A small steel hatch slides over a loading port in a centrifuge's lid. Design what guides its two long edges; 300 pieces a year, two to a machine.

- Datum: the port's centre, x along the travel, heights from the carrier plate below.
- Hatch: 1.5 mm stainless, underside at height 5.0. Its guided part is 66 wide and 60 long; a tail 56 wide follows.
- Travel: from x 0 to x 60, set by a crank that stops at its dead centres. The guides must not stop it earlier, but should catch it just beyond.
- The port's ring reaches 28.4 from the centre and must stay free.
- M4 threads under the carrier at x -32 and 92, y ±39.5.
- The lid's ceiling is at height 11.5, screw heads included.
- About 10 N is available to move the hatch, so it must slide dry and never jam.
- Room air, some splashes.

Dry sliding against stainless steel, with little force to spare, points to acetal: low friction, no grease near samples, no rust. At this number a milled strip is quicker than a mould.

Each strip is 140 x 16 x 8.5. With a button head on top it stays just under the ceiling. Its inner face stands 29.5 from the centreline, clear of the port's ring and of the hatch's 28 mm half tail.

- The groove is 2 high for a 1.5 mm plate, and 3.8 deep. The edge enters by 3.5, which leaves 0.3 at each side, so a slightly skewed hatch doesn't bind.
- It is 121.2 long: hatch, travel and 0.6 at each end. The closed ends catch the hatch just past the crank's dead centres.
- Its R0.8 corners suit a 1.6 mm cutter.
- Groove and holes are symmetrical about the middle, so the same piece turned round serves the other side.

The part in FreeCAD (millimetres):

```python
"""Hatch guide. Its ends are alike, so one piece serves both sides. The groove ends just beyond the crank's dead centres.

The origin is on the carrier plate, at the middle of the strip's inner face: x 30, y 29.5 from the port's centre.
"""

import FreeCAD as App
import Part
from FreeCAD import Vector

CLEAR = {2: 2.4, 3: 3.4, 4: 4.5, 5: 5.5, 6: 6.6}
CRANK_R = 30
STROKE = 2 * CRANK_R
HATCH_Z = 258.5
HATCH_HALF = 30
CARRIER_Z = 251.5
CARRIER_T = 2
CARRIER_TOP = CARRIER_Z + CARRIER_T
GUIDE_X, GUIDE_W, GUIDE_H, GUIDE_Y, GUIDE_HOLE_Y = (-40, 100), 16, 8.5, 29.5, 39.5
GUIDE_HOLES = (-32, 92)
GROOVE_W, GROOVE_DEPTH, GROOVE_CORNER = 2, 3.8, 0.8

GROOVE_Z = HATCH_Z - CARRIER_TOP - 0.1 + GROOVE_W / 2
GROOVE_X = (-HATCH_HALF - 0.6, HATCH_HALF + STROKE + 0.6)

middle = sum(GUIDE_X) / 2
length = GUIDE_X[1] - GUIDE_X[0]
guide = Part.makeBox(length, GUIDE_W, GUIDE_H, Vector(-length / 2, 0, 0))

groove_length = GROOVE_X[1] - GROOVE_X[0]
groove = Part.makeBox(groove_length, GROOVE_DEPTH, GROOVE_W,
                      Vector(-groove_length / 2, 0, GROOVE_Z - GROOVE_W / 2))
corners = [e for e in groove.Edges if e.BoundBox.YLength > GROOVE_DEPTH / 2]
groove = groove.makeFillet(GROOVE_CORNER, corners)

holes = [Part.makeCylinder(CLEAR[4] / 2, GUIDE_H + 2, Vector(x - middle, GUIDE_HOLE_Y - GUIDE_Y, -1))
         for x in GUIDE_HOLES]

result = guide.cut([groove] + holes)
Part.show(result)
```
